On a small compressed-air paint gun, this part breaks up the paint from a 0.8 mm nozzle and spreads it into a fan about 100 mm wide at 150 mm; 60,000 are needed a year. Measured forward from where the nozzle's 15 mm flange starts its 90 degree cone, the nozzle's hexagon (9.2 mm over corners) ends at 3.2 mm and its 2 mm tip at 6.8 mm; centre air comes through the flange on an 11.5 mm circle, fan air round its outside, and a screwed ring of 23 mm bore clamps the part through a soft washer at 1.5 mm, with a 20.7 mm lip that ends at 3.2 mm. A 0.6 mm wire ring ahead of the lip must keep part and ring together when off, the user turns the part to lay the fan flat, and it gets about 1 bar, may pass 150 l/min and is washed in thinner.

Free-cutting brass, turned, milled, drilled in a jig and chromed, suits fine holes and thinner. A 45 degree seat, 15 mm at its mouth, centres the cap on the nozzle's cone and parts the two airs. I cut it in one chucking with the 2.7 mm centre hole, because the gap round the tip is only 0.35 mm. The face lies at 6.7 mm, so the tip stands 0.1 mm proud.

Two horns, 5 mm wide and 5 mm high, are fed by straight 1.6 mm holes outside the flange. Their 1.3 mm jets lean 30 degrees forward and meet 6.7 mm ahead of the face. Four 0.6 mm holes keep the face clean. The outlets total 6.4 mm²: 0.2 x 6.4 x 2 bar absolute x 0.75 is 1.9 l/s, or 115 l/min.

The 22.6 mm flange is 1.5 mm thick, for the ring to clamp. Ahead of the lip, a groove 0.7 mm wide and 0.3 mm deep takes the wire.

The model, in CadQuery:

```python
"""Air cap."""

from math import cos, radians, sin, tan
import cadquery as cq

POINT = tan(radians(31)) / 2  # length of a drill's point, for each mm of diameter

RETAINER_WIRE = 0.6
CAP_HEIGHT = 11.7
AIR_CAP = [  # diameter, height
    (22.2, 0), (22.6, 0.2), (22.6, 1.3), (22.2, 1.5),
    (20.5, 1.5), (20.5, 3.5),
    (20.5 - RETAINER_WIRE, 3.5), (20.5 - RETAINER_WIRE, 4.2),
    (20.3, 4.2), (20.5, 4.3), (20.5, CAP_HEIGHT - 0.1), (20.3, CAP_HEIGHT),
]
CAP_SEAT, CAP_FACE, HORN_WIDTH, HORN_FEED_R, JET_ANGLE = 15, 6.7, 5, 8.5, 30
CAP_BORES = [(13, 3), (2.7, CAP_FACE + 0.3)]  # diameter, depth
CAP_CONE = [(CAP_SEAT, 0), (CAP_SEAT - 2, 1)]  # diameter, height
HORN_INSIDE = [(16.2, CAP_HEIGHT), (10.4, CAP_FACE)]
CAP_HOLES = [  # horn feeds, horn jets, and the small holes that keep the face clean: origin, direction out of the hole, diameter, depth
    *[((0, side * HORN_FEED_R, 0), (0, 0, -1), 1.6, 9.2) for side in (-1, 1)],
    *[((0, side * 6.8, 9.5), (0, -side * cos(radians(JET_ANGLE)), sin(radians(JET_ANGLE))), 1.3, 1.9) for side in (-1, 1)],
    *[((0, y, CAP_FACE), (0, 0, 1), 0.6, 3) for y in (-3.6, -2.4, 2.4, 3.6)],
]


def spin(points):
    """Revolves an outline of (diameter, z), closed along the axis, about Z."""
    half = [(0, points[0][1]), *[(d / 2, z) for d, z in points], (0, points[-1][1])]
    return cq.Workplane("XZ").polyline(half).close().revolve(360, (0, 0, 0), (0, 1, 0))


def drill(origin, direction, d, depth, above=0.1):
    """A drilled hole with its point, as a solid to cut away."""
    half = [(0, above), (d / 2, above), (d / 2, -depth), (0, -depth - d * POINT)]
    tool = cq.Workplane("XZ").polyline(half).close().revolve(360, (0, 0, 0), (0, 1, 0))
    face = cq.Plane(origin=origin, xDir=(1, 0, 0), normal=direction)
    return cq.Workplane(obj=tool.val().moved(cq.Location(face)))


cap = spin(AIR_CAP)
for d, depth in CAP_BORES:
    cap = cap.cut(drill((0, 0, 0), (0, 0, -1), d, depth))
cap = cap.cut(spin(CAP_CONE)).cut(spin(HORN_INSIDE))

beside_horns = (
    cq.Workplane("XY", origin=(0, 0, CAP_FACE))
    .pushPoints([(-(HORN_WIDTH + 10) / 2, 0), ((HORN_WIDTH + 10) / 2, 0)])
    .rect(10, 24)
    .extrude(10)
)
cap = cap.cut(beside_horns)

for origin, direction, d, depth in CAP_HOLES:
    cap = cap.cut(drill(origin, direction, d, depth, above=0.2))

result = cap
```
